We need a cover for the encoder at the back of a servo motor. It also carries the signal connector.

Take the rear shield's face as zero. On it stand a pilot, 84.9 mm across and 2.5 mm high, and an O-ring between radii of 44 and 46 mm. The shield has four M4 threads at radius 51 mm, at 45 degrees to the axes, and a 4.2 mm hole, 7 mm deep, at the same radius straight below the shaft.

The encoder with its cap is 58.4 mm across and reaches 36.3 mm. A 4 mm harness with spare length runs round it. The connector's base is 28 mm square, with four M3 screws at 22.6 mm pitch that enter by 5 mm. It sits upright 58 mm above the axis, centred 28 mm behind the face, and its leads need a bush of 18 mm outside diameter.

Coolant spray reaches it, to IP65. Fitters take it off to change the encoder. Yearly need: 5,000.

A closed cup with one flat-topped nose does both jobs. Die casting in A380 gives that shape at this volume, with the die parted at the foot and one side core for the lead hole.

The wall is 3.6 mm and leans by about 1.6 degrees. Inside, the depth is 39.5 mm, which leaves 3.2 mm behind the encoder's cap and a ring about 12 mm wide round it for the harness.

The foot is turned flat to press the O-ring, and its 85 mm mouth centres on the pilot. Four lugs take the M4 screws outside the seal. These screws alone would let the cover go on at four angles, so a fifth lug holds a pressed 4 mm dowel that fits only one.

The nose is 30 mm wide, hollowed from the foot to even out the metal, and milled at 58 mm for the connector. Its M3 threads are blind, so they open no way for water.

CAD program (build123d, mm):

```python
"""Rear cover."""

import math
from build123d import *

STOCK, DRAFT, NOSE = 0.5, 1.5, 0.4  # on cast faces that are cut; on outer walls; left in turned corners
DOWEL_TIGHT = 3.98
DOWEL_CORE = 3.8
FLANGE_T = 10
HOUSING_L = 147
SIGNAL_HOLE_D = 18
REAR_Z = FLANGE_T + HOUSING_L
REAR_T = 12
PILOT_R = 42.5
PILOT_H = 2.5
COVER_Z, COVER_L, COVER_R, COVER_WALL = REAR_Z + REAR_T, 43, 45.5, 3.5
FOOT_R = 48.5
FOOT_T = 4
COVER_SCREW_R = 51
LUG_R = 5
LUG_H = 8
COVER_DOWEL_ANGLE = -90
PAD_Y, PAD_W = 58, 30
POWER_Z = 143  # the motor's power connector, on the housing in front of this cover; from the motor's front flange face
SIGNAL_Z = POWER_Z + 54  # this cover's connector, from the same face; either connector's barrel swings past the other's elbow
BASE_PITCH = 22.6
BASE_TAP = 5.8
BASE_DRILL = 6.8
UP = (Align.CENTER, Align.CENTER, Align.MIN)


def polar(radius, angle):
    return radius * math.cos(math.radians(angle)), radius * math.sin(math.radians(angle))


COVER_HOLES = [polar(COVER_SCREW_R, 45 + 90 * k) for k in range(4)]
BASE_HOLES = [(x * BASE_PITCH / 2, y * BASE_PITCH / 2) for x, y in ((1, 1), (-1, 1), (-1, -1), (1, -1))]
COVER_DOWEL_AT = polar(COVER_SCREW_R, COVER_DOWEL_ANGLE)


def shape(points, plane=Plane.XY):
    """A face through corners (x, y), or (x, y, radius) where the corner is rounded."""
    with BuildSketch(plane) as face:
        with BuildLine():
            Polyline(*[p[:2] for p in points], close=True)
        make_face()
        for x, y, radius in (p for p in points if len(p) == 3):
            fillet(face.vertices().sort_by_distance((x, y, 0))[0], radius)
    return face.sketch


def section(points):
    """A half section (radius, z) to revolve about z."""
    return shape(points, Plane.XZ)


def drilled(tap, tap_depth, core, depth, start=0, way=1):
    """Half section of a blind tapped or reamed hole, with its drill's 140 degree point."""
    steps = [(0, 0), (tap / 2, 0), (tap / 2, tap_depth), (core / 2, tap_depth), (core / 2, depth), (0, depth + core / 2 * math.tan(math.radians(20)))]
    return [(r, start + way * z) for r, z in steps]


def tapped_hole(*sizes):
    """The room of a blind tapped or reamed hole that runs down from z = 0."""
    with BuildPart() as hole:
        revolve(section(drilled(*sizes, way=-1)), Axis.Z)
    return hole.part


def connector_seat(y, z):
    return Plane((0, y, z), x_dir=(1, 0, 0), z_dir=(0, 1, 0))


COVER_MOUTH = [(PILOT_R + 0.5, 0), (PILOT_R, 0.5), (PILOT_R, PILOT_H + 0.7, NOSE), (PILOT_R - 1.5, PILOT_H + 0.7)]
PAD_Z, PAD_END, COVER_LEAN = SIGNAL_Z - COVER_Z, COVER_L, COVER_L * math.tan(math.radians(DRAFT))


def lead_core():
    """The side core that opens the way for the harness."""
    with BuildPart() as pin:
        with Locations(connector_seat(COVER_R - 8, PAD_Z)):
            Cone(SIGNAL_HOLE_D / 2 - 1.2, SIGNAL_HOLE_D / 2 - 0.3, PAD_Y + 2 - COVER_R + 8, align=UP)
    return pin.part


def cover_room():
    inner = COVER_R - COVER_WALL
    with BuildPart() as room:
        revolve(section([(0, -STOCK), (inner, -STOCK), (inner - COVER_LEAN, COVER_L - COVER_WALL, 4), (0, COVER_L - COVER_WALL)]), Axis.Z)
    return room.part


def cover_casting():
    """A cup over the encoder, with a nose for the signal connector; the die parts at its foot"""
    with BuildPart() as casting:
        revolve(section([(0, -STOCK), (FOOT_R, -STOCK), (FOOT_R - 0.2, FOOT_T, 1), (COVER_R, FOOT_T, 1), (COVER_R - COVER_LEAN, COVER_L, 7), (0, COVER_L)]), Axis.Z)
        with BuildSketch(Plane.XY.offset(-STOCK)):
            with Locations(*[Rot(0, 0, a) * Pos(COVER_SCREW_R - LUG_R, 0) for a in (*range(45, 360, 90), COVER_DOWEL_ANGLE)]):
                SlotOverall(4 * LUG_R, 2 * LUG_R)
        extrude(amount=LUG_H + STOCK, taper=DRAFT)
        with BuildSketch(Plane.XY.offset(-STOCK)):
            with Locations((0, PAD_Y + 1.3)):
                RectangleRounded(PAD_W, 30, 2, align=(Align.CENTER, Align.MAX))
        extrude(amount=PAD_END + STOCK, taper=DRAFT)
        with BuildSketch(Plane.XY.offset(-STOCK)):
            with Locations((0, (FOOT_R + PAD_Y) / 2 - 1)):
                RectangleRounded(PAD_W - 6, 8, 2)
        extrude(amount=PAD_Z - 13.5, taper=4, mode=Mode.SUBTRACT)
        with Locations((10, 48.3, -STOCK), (-10, 48.3, -STOCK)):
            Cone(2.4, 1.5, PAD_Z - 7.5, align=UP, mode=Mode.SUBTRACT)
        with Locations((9.5, 47.3, PAD_END - 6), (-9.5, 47.3, PAD_END - 6)):
            Cone(1.7, 2.2, 6, align=UP, mode=Mode.SUBTRACT)
        with Locations((*COVER_DOWEL_AT, 1.5)):
            Cone(DOWEL_CORE / 2 - 0.7, DOWEL_CORE / 2 - 0.3, LUG_H - 1.5, align=UP, mode=Mode.SUBTRACT)
        add(cover_room(), mode=Mode.SUBTRACT)
        add(lead_core(), mode=Mode.SUBTRACT)
    return casting.part


with BuildPart() as cover:
    add(cover_casting())
    revolve(section([(0, -2), (85, -2), (85, 0), *COVER_MOUTH, (0, COVER_MOUTH[-1][1])]), Axis.Z, mode=Mode.SUBTRACT)
    with Locations(*COVER_HOLES):
        Hole(2.25, LUG_H + 1)
    with Locations(COVER_DOWEL_AT):
        Hole(DOWEL_TIGHT / 2, LUG_H + 1)
    with Locations(connector_seat(PAD_Y, PAD_Z)):
        Box(PAD_W + 4, 2 * COVER_L, 3, align=UP, mode=Mode.SUBTRACT)
        Hole(SIGNAL_HOLE_D / 2, PAD_Y - COVER_R + 7)
        with Locations(*BASE_HOLES):
            add(tapped_hole(3, BASE_TAP, 2.5, BASE_DRILL), mode=Mode.SUBTRACT)

result = cover.part
```
